Two circuit boards ride one above the other on four M3 screws in a quadcopter. The motors shake the frame at up to 360 Hz, and the upper board carries the gyro. This part holds a board at one screw.

- Board: 1.6 mm thick, with a 4 mm hole round the screw.
- Two of these parts, each with its board, stack on every screw. The lower one stands on a steel nut 6.3 mm across and 1.5 mm high; a lock nut presses on the upper one.
- Height for both together: 17 mm at most.
- Once tightened, at least 5 mm must stay free between the boards, and 4.5 mm between the lower board and the plate under the steel nut.
- No hard contact between board and screw.
- The lower board runs warm.
- It fits by hand, without glue. 16,000 a year.

The board must float on something soft that stands its warmth, which points to silicone. The part is compression moulded, with the mould's halves parting along the axis and a pin forming the bore.

It is a grommet. A 4 mm neck, 1.6 mm long, fills the board's hole, and 6.2 mm collars grip both faces. The 3 mm bore leaves 0.5 mm of silicone between screw and board. The collars overlap the hole by 1.1 mm all round: enough to hold, and soft enough to push through by hand. Chamfers of 0.3 mm help it in.

The foot below the board is 4 mm and the head 2.2 mm, 7.8 mm in all, so two take 15.6 mm. Stacked, they leave 6.2 mm between the boards, and about 5.6 mm when the nut squeezes them by a tenth. The lower board then stands about 5.1 mm above the plate. The 6.2 mm collar rests fully on the steel nut.

CAD program (CadQuery, mm):

```python
"""Soft mount."""

import cadquery as cq

M3 = 3
LEAD_IN = 0.3
BOARD_HOLE = 4
BOARD_T = 1.6
MOUNT_D, MOUNT_FOOT, MOUNT_HEAD = 6.2, 4, 2.2  # drawn free; the lock nuts squeeze them by about a tenth
MOUNT_H = MOUNT_FOOT + BOARD_T + MOUNT_HEAD


def section(points):
    """Half of a round piece, as (radius, z)."""
    return cq.Workplane("XZ").polyline(points).close()


out, neck, above = MOUNT_D / 2, BOARD_HOLE / 2, MOUNT_FOOT + BOARD_T
mount = section([(M3 / 2, 0), (out - LEAD_IN, 0), (out, LEAD_IN), (out, MOUNT_FOOT), (neck, MOUNT_FOOT), (neck, above), (out, above),
                 (out, MOUNT_H - LEAD_IN), (out - LEAD_IN, MOUNT_H), (M3 / 2, MOUNT_H)]).revolve(360, (0, 0, 0), (0, 1, 0))

result = mount
```
